A small pneumatic wheel has a thin steel rim, bolted up from two halves. This part ties the rim to the hub tube. Heights are from the rim face that it lies on.
- Rim face: flat, inside a round recess 94.4 mm across with a 1.5 mm corner radius.
- Bolts: five M6 on a 76 mm circle, with 12 mm washers on this part.
- Hub: steel tube, 40 mm outside, square to the rim face, reaching 28 mm above it. The joint is permanent.
- Fork arm: passes at 31 mm.
- Load: 2,205 N across the axle, in a plane 9.8 mm below the rim face. Air pressure also spreads the rim halves with 3.7 kN, and their thin webs need backing.
- Mud, rain and salt; 50,000 a year.

The webs need a stiff plate behind them and the hub needs a joint that resists tilting, so this is a flared disc. The flat part is 91 mm across, as wide as the recess allows before it would ride on the corner radius. It backs the web under all five bolts.

Round the hub the sheet rises 8 mm at 70 degrees to a small flat land, which is welded to the tube. The cone is stiffer against tilting than a flat disc, and it keeps the weld away from the face that must lie flat on the rim.

It is 2.5 mm S235, which draws and welds easily: blanked, flared in two draws, trimmed and pierced. The hub hole is 40.2 mm and the bolt holes 6.6 mm. At 10.5 mm overall it stays far from the fork arm. It is plated after welding.

The part in CadQuery (millimetres):

```python
"""Hub flange."""

from math import radians, tan
import cadquery as cq

WEB_BEND = 2.5
HUB_FLANGE_D, HUB_FLANGE_T = 91, 2.5  # it backs the thin webs
FLARE_D, FLARE_H, FLARE_SLOPE = 56, 8, 70  # and rises round the hub
RIM_BOLTS, BOLT_CIRCLE, RIM_HOLE = 5, 76, 6.6
HUB_HOLE = 40.2


def flange_section(diameter=HUB_FLANGE_D):
    """A bent sheet seen from its edge."""
    foot = FLARE_D / 2
    top = foot - FLARE_H / tan(radians(FLARE_SLOPE))
    miter = HUB_FLANGE_T / 2 * tan(radians(FLARE_SLOPE / 2))

    # corners on the two sides of the sheet
    under_top = (top - miter, FLARE_H)
    under_foot = (foot - miter, 0)
    over_foot = (foot + miter, HUB_FLANGE_T)
    over_top = (top + miter, FLARE_H + HUB_FLANGE_T)
    points = [
        (HUB_HOLE / 2, FLARE_H),
        under_top,
        under_foot,
        (diameter / 2, 0),
        (diameter / 2, HUB_FLANGE_T),
        over_foot,
        over_top,
        (HUB_HOLE / 2, FLARE_H + HUB_FLANGE_T),
        (HUB_HOLE / 2, FLARE_H),
    ]

    def corners(a, b):
        return cq.selectors.NearestToPointSelector((*a, 0)) + cq.selectors.NearestToPointSelector((*b, 0))

    return (
        cq.Sketch()
        .polygon(points)
        .vertices(corners(under_top, over_foot))
        .fillet(WEB_BEND)
        .reset()
        .vertices(corners(over_top, under_foot))
        .fillet(WEB_BEND + HUB_FLANGE_T)
        .reset()
    )


section = flange_section()

bolt_holes = (
    cq.Workplane("XY")
    .polarArray(BOLT_CIRCLE / 2, 0, 360, RIM_BOLTS)
    .circle(RIM_HOLE / 2)
    .extrude(HUB_FLANGE_T)
)

result = (
    cq.Workplane("XZ")
    .placeSketch(section)
    .revolve(360, (0, 0, 0), (0, 1, 0))
    .cut(bolt_holes)
)
```
